Compressed air leaving a regulator passes through this block and picks up oil drops. Sizes in mm from port axis and mid-length, x along the flow.
- Outlet: G1/4, 12.5 deep, at x +20. Inlet face, x -20: flat against a 14x1.5 O-ring in the regulator's 16.8 recess.
- Clamps 1 to 4.5 below front and rear faces, 40 apart; windows narrowing outwards from 5.7 to 3.3; M2.5 screws 2.6 from the inlet face, 7.7 below the axis in front, above it behind.
- Plastic venturi: 11.3 outside, from x -4.4 to -0.6.
- Rubber flap, which the air pushes open: its rim lies round the venturi's nose, from x -1.8 to -0.6.
- Sight dome: M20x1, axis x -3, landing at +19 on a 20x1.5 O-ring; drip nozzle's ring at +9.
- Oil bowl: M36x1.5 from -25 up, 33.6 bore below -9.2.
- Siphon nipple: 5.03 outside, top at -3, x -0.4, 9.7 behind the axis; a 3 mm ball lifts above it.
- Covers, glued on front and rear: four pegs each, 2.3 thick, 2.5 long, 20 apart both ways.
- 16 bar, 45 °C; four side slides; 20,000 yearly.

Oil climbs only if the bowl sees the pressure ahead of the venturi and the dome the pressure behind it. So a 2 mm hole leads from the inlet, at x -6.3, down to the bowl. A 1.5 mm hole at x +1 joins the dome's well to the air behind the venturi, and the drops fall through it.

The venturi goes in through the inlet. The bore steps from 11.2 to 8.2 mm at x -0.6 and stops it there; six small lugs staked in front keep it in. Above the siphon's ball, oil leaves through a hole beside the ball's axis, so the ball can't shut it.

With so many bores and pockets, die-cast zinc needs far less cutting than bar. The two ports, front and rear take the four slides, and 14 mm pockets keep the walls even. Threads, seats and sealing faces are machined.

At 16 bar the joint is pushed apart with 222 mm² x 1.6 MPa = 355 N. Sloping lugs, 3 mm thick at the root, take the clamps' pull.

CAD program (CadQuery, mm):

```python
"""Lubricator body."""

import math
import cadquery as cq

DIE_DRAFT = 2
GLAND = 1.2  # room for a 1.5 cord
WIDTH, BLOCK_H, CORNER_R, EDGE, STOCK = 40, 25, 1.5, 0.8, 0.4
RECESS_W, RECESS_H, RECESS_DEPTH = 7, 21, 5
LUG_ROOT, LUG_TIP, LUG_HEIGHT = (3, 10), (1.5, 7.5), 4.5  # root and tip: thick, long
POCKET_W, POCKET_H, POCKET_DEPTH, PORT_TUBE_D = 29.5, 14.4, 14, 17
PORT, PORT_DEPTH, PORT_DRILL, PORT_DRILL_DEPTH = (13.157, 1.337), 12.5, 11.8, 15  # G1/4, ISO 228 and ISO 1179
COLLAR_D, COLLAR_END_Z = 40, -25
COLLAR_THREAD, COLLAR_CORE, RELIEF_D, RELIEF_W = (36, 1.5), 34.4, 36.4, 2.5  # for the oil bowl
BOWL_RELIEF_Z, BOWL_BORE, CEILING_Z = -16.5, 33.6, -9.2
CLAMP_SCREW = (2.5, 0.45)
SCREW_AT = (2.6, 7.7)
SCREW_DEPTH = 5.5
SCREW_DRILL_DEPTH = 6.5
PEG_HOLE = 2.5
PEG_PITCH = 20
PEG_HOLE_DEPTH = 3
BLEED_D, BLEED_X = 2, 6.3  # air hole to the oil bowl
DOME_X, TURRET_D, TURRET_Z = -3, 28, 19
DOME_THREAD = (20, 1)
DOME_RING = (20, 1.5)
DOME_TAP_Z = 12
GALLERY_Z = 10.5
WELL_D = 14.4
WELL_Z = 9
VENTURI_D = 11.2
VENTURI_X = -4.4
MIXER_D = 8.2
STAKE_LIP = 0.3
FLAP_X = -0.6
OIL_HOLE, OIL_R, DRIP_X, CHANNEL_W, CHANNEL_DEPTH = 1.5, 8.6, 1, 2.5, 1
SIPHON_R = 10
SIPHON_TURN = 75
BALL_BORE = 3.5
BALL_ROOM = 4
SOCKET_D = 5
SOCKET_Z = -3
HALF = WIDTH / 2
INLET = cq.Workplane(cq.Plane((-HALF, 0, 0), (0, 1, 0), (-1, 0, 0)))
OUTLET = cq.Workplane("YZ", origin=(HALF, 0, 0))
FRONT = cq.Workplane("XZ", origin=(0, -HALF, 0))
REAR = cq.Workplane(cq.Plane((0, HALF, 0), (1, 0, 0), (0, 1, 0)))


def lean(height, angle):
    """What draft takes off a diameter over that height."""
    return 2 * abs(height) * math.tan(math.radians(angle))


def ring_seat(ring):
    """Outside diameter of the recess for an O-ring that is squeezed along its axis."""
    return ring[0] + 2.4 * ring[1]


def turned(*outline, at=(0, 0)):
    """Revolves corners (diameter, z) about the vertical axis through at."""
    return (
        cq.Workplane("XZ", origin=(*at, 0))
        .polyline([(d / 2, z) for d, z in outline])
        .close()
        .revolve(360, (0, 0), (0, 1))
    )


def rod(d, start, end, draft=0, at=(0, 0)):
    """A vertical cylinder through at, of diameter d at start and narrowing towards end."""
    return turned((0, start), (d, start), (d - lean(end - start, draft), end), (0, end), at=at)


def sunk(x, width, height, radius, depth, draft):
    """A rounded rectangle that narrows from the front face into the block."""
    outline = cq.Sketch().rect(width, height).vertices().fillet(radius)
    plane = cq.Plane((x, -HALF, 0), (1, 0, 0), (0, 1, 0))
    return cq.Workplane(plane).placeSketch(outline).extrude(depth, taper=draft)


def block_casting():
    """Block, clamp recesses and lugs, pockets, port tube and the bowl's collar."""
    block = (
        cq.Workplane("XY")
        .box(WIDTH + 2 * STOCK, WIDTH, BLOCK_H)
        .edges("|Z").fillet(CORNER_R)
        .faces(">Z").edges().chamfer(EDGE)
    )
    recess = sunk(HALF, 2 * RECESS_W, RECESS_H, 0.8, RECESS_DEPTH, DIE_DRAFT)
    pocket = sunk(0, POCKET_W, POCKET_H, 1, POCKET_DEPTH, 1)
    lug = (
        cq.Workplane(cq.Plane((0, -HALF + RECESS_DEPTH - LUG_HEIGHT, 0), (1, 0, 0), (0, 1, 0)))
        .moveTo(HALF + (STOCK - LUG_TIP[0]) / 2, 0)
        .rect(LUG_TIP[0] + STOCK, LUG_TIP[1])
        .workplane(offset=LUG_HEIGHT)
        .moveTo(HALF + (STOCK - LUG_ROOT[0]) / 2, 0)
        .rect(LUG_ROOT[0] + STOCK, LUG_ROOT[1])
        .loft(ruled=True)
    )
    return (
        block
        .cut(recess.mirror("YZ", union=True).mirror("XZ", union=True))
        .cut(pocket.mirror("XZ", union=True))
        .union(lug.mirror("YZ", union=True).mirror("XZ", union=True))
        .union(rod(COLLAR_D - 0.1, -BLOCK_H / 2, COLLAR_END_Z - STOCK, 1))
        .union(cq.Workplane("YZ").circle(PORT_TUBE_D / 2).extrude(HALF, both=True))
    )


TURRET = (DOME_X, 0)
SIPHON, OIL_WAY = (
    (DOME_X + r * math.cos(math.radians(SIPHON_TURN)), r * math.sin(math.radians(SIPHON_TURN)))
    for r in (SIPHON_R, OIL_R)
)


def lubricator_casting():
    turret = rod(TURRET_D, BLOCK_H / 2, TURRET_Z + STOCK, DIE_DRAFT, TURRET).faces(">Z").edges().fillet(1)
    body = block_casting().union(turret)
    for (x, y), d, top in ((SIPHON, SOCKET_D, SOCKET_Z + BALL_ROOM + 2), (OIL_WAY, OIL_HOLE, POCKET_H / 2)):  # walls round the oil's way
        width, height, length = d + 3, top + POCKET_H / 2, d + 3.5
        growth = lean(length, DIE_DRAFT)
        wall = (
            cq.Workplane("XZ", origin=(x, y + d / 2 + 1.6, top - height / 2))
            .rect(width, height)
            .workplane(offset=length)
            .rect(width + growth, height + growth)
            .loft(ruled=True)
        )
        body = body.union(wall)
    return body


staked = True

# faces
body = lubricator_casting().intersect(
    cq.Workplane("XY", origin=(0, 0, COLLAR_END_Z))
    .box(WIDTH, 2 * WIDTH, TURRET_Z - COLLAR_END_Z, centered=(True, True, False))
)

# ports, bowl seat and fixing holes
for face in (INLET, OUTLET):
    body = body.copyWorkplane(face).cboreHole(PORT_DRILL, PORT[0], PORT_DEPTH, PORT_DRILL_DEPTH)
for face in (FRONT, REAR):
    body = body.copyWorkplane(face).rarray(PEG_PITCH, PEG_PITCH, 2, 2).hole(PEG_HOLE, PEG_HOLE_DEPTH)
    body = (
        body.copyWorkplane(face.workplane(offset=-RECESS_DEPTH))
        .pushPoints([(SCREW_AT[0] - HALF, -SCREW_AT[1])])
        .cboreHole(CLAMP_SCREW[0] - CLAMP_SCREW[1], CLAMP_SCREW[0], SCREW_DEPTH, SCREW_DRILL_DEPTH)
    )
relief_top = BOWL_RELIEF_Z + RELIEF_W
body = body.cut(
    turned((0, COLLAR_END_Z), (COLLAR_THREAD[0], COLLAR_END_Z), (COLLAR_THREAD[0], BOWL_RELIEF_Z), (RELIEF_D, BOWL_RELIEF_Z),
           (RELIEF_D, relief_top), (COLLAR_CORE, relief_top), (BOWL_BORE, relief_top + 0.8), (BOWL_BORE, CEILING_Z), (0, CEILING_Z))
)

body = body.copyWorkplane(INLET).hole(VENTURI_D, HALF + FLAP_X)
body = body.copyWorkplane(OUTLET).hole(MIXER_D, HALF - FLAP_X)
for d, z in ((ring_seat(DOME_RING), TURRET_Z - GLAND), (DOME_THREAD[0], DOME_TAP_Z), (DOME_THREAD[0] - DOME_THREAD[1], GALLERY_Z), (WELL_D, WELL_Z)):
    body = body.cut(rod(d, TURRET_Z, z, at=TURRET))
channel = (  # leads the drops to the jet behind the flap
    cq.Workplane("XY", origin=((DOME_X + DRIP_X) / 2, 0, WELL_Z))
    .slot2D(DRIP_X - DOME_X + CHANNEL_W, CHANNEL_W)
    .extrude(-CHANNEL_DEPTH)
)
body = body.cut(channel)
body = body.cut(rod(OIL_HOLE, WELL_Z, 0, at=(DRIP_X, 0)))
body = body.cut(rod(BLEED_D, CEILING_Z, 0, at=(-BLEED_X, 0)))
for d, z in ((SOCKET_D, SOCKET_Z - 0.6), (SOCKET_D - 0.2, SOCKET_Z), (BALL_BORE, SOCKET_Z + BALL_ROOM)):
    body = body.cut(rod(d, CEILING_Z, z, at=SIPHON))
body = body.cut(rod(OIL_HOLE, GALLERY_Z, SOCKET_Z + BALL_ROOM - 0.5, at=OIL_WAY))  # off the ball's axis, so that the ball can't shut it
if staked:  # lugs in front of the venturi
    stakes = (
        cq.Workplane("YZ", origin=(VENTURI_X, 0, 0))
        .polarArray(VENTURI_D / 2, 0, 360, 6)
        .rect(2 * STAKE_LIP, 2)
        .extrude(PORT_DRILL_DEPTH - HALF - VENTURI_X)
    )
    body = body.union(stakes)

result = body
```
